A lever on the saddle starts the table's power feed to left or right, 30 degrees either way from neutral. At the end of travel, dogs on the table must knock it back. Design the lever's hub; 150 a year.

Datum: the switch's upright axis, and the saddle's top face. The switch shaft is 11.96 mm thick, stands 20 mm up, and has a 4 mm cross hole at 14 mm, which in neutral runs parallel to the table's travel. The table's side passes 42 mm from the axis. Its dogs stand 10 mm out from that side, are 24 mm long, and cover heights from 27 to 47 mm.

In neutral a dog must pass freely; thrown either way, it must be caught. The switch snaps home by itself over the last 6 degrees, and takes about 1 N m to turn. The hand lever points away from the table and ends in an M10 stud 14 mm long with a 14 mm shoulder. Coolant and oily hands are normal.

The dogs' faces pass 32 mm from the axis, so a hub of 60 mm diameter clears them by 2 mm. It stands 2 mm off the saddle and is 56 mm high.

Two radial 6 mm holes face the table, 42 degrees to each side of the square line and 37 mm above the saddle, the middle of the dogs. Each takes a hardened 6 x 20 pin, pressed 12 mm deep, with its tip 38 mm from the axis. In neutral both tips stay nearly 2 mm clear of the dogs. Thrown 30 degrees, one pin reaches almost 6 mm into their path. The dog pushes it back about 25 degrees and the switch does the rest.

A 12 mm bore, 22 mm deep, takes the switch shaft, with a 4 mm pin hole right through. The lever's M10 hole sits opposite the pins, higher up, in a 15 mm spot face for its shoulder.

Loads are small, so free-cutting steel is turned, then milled and drilled, and chromed for the hands.

The part in OpenSCAD (millimetres):

```openscad
// Trip hub. z = 0 is its underside, 2 mm above the saddle's top face; the table lies toward -x.

$fn = 96;

TABLE_TOP = 910;
TABLE_SIZE = [400, 1400, 95];
DOG_SLOT_Z = -58;
SADDLE_TOP = TABLE_TOP - TABLE_SIZE[2];
TRIP_ANGLE = 42;

radius = 30;
height = 56;
rod_z = 43;  // height of the rod
HUB_PIN = 12;
edge = 2;
eps = 0.1;

// A cylinder along z, from span[0] to span[1].
module rounds(d, span) {
    translate([0, 0, span[0]])
        cylinder(d = d, h = span[1] - span[0]);
}

// A shaft with both ends chamfered.
module shaft(r, h, edge) {
    rotate_extrude()
        polygon([
            [0, 0], [r - edge, 0], [r, edge],
            [r, h - edge], [r - edge, h], [0, h]
        ]);
}

module lever_hub() {
    difference() {
        shaft(radius, height, edge);

        rounds(12, [-eps, 22]);

        translate([0, 0, HUB_PIN])
            rotate([-90, 0, 0])
                rounds(4, [-radius - eps, radius + eps]);

        translate([0, 0, rod_z])
            rotate([0, 90, 0]) {
                rounds(15, [radius - 2, radius + eps]);
                rounds(10, [radius - 20, radius + eps]);
            }
    }
}

module trip_pins() {
    for (angle = [-TRIP_ANGLE, TRIP_ANGLE])
        rotate([0, 0, angle])
            translate([-18, 0, TABLE_TOP + DOG_SLOT_Z - SADDLE_TOP - 2])
                rotate([0, -90, 0])
                    rounds(6, [-2, 15]);
}

difference() {
    lever_hub();
    trip_pins();
}
```
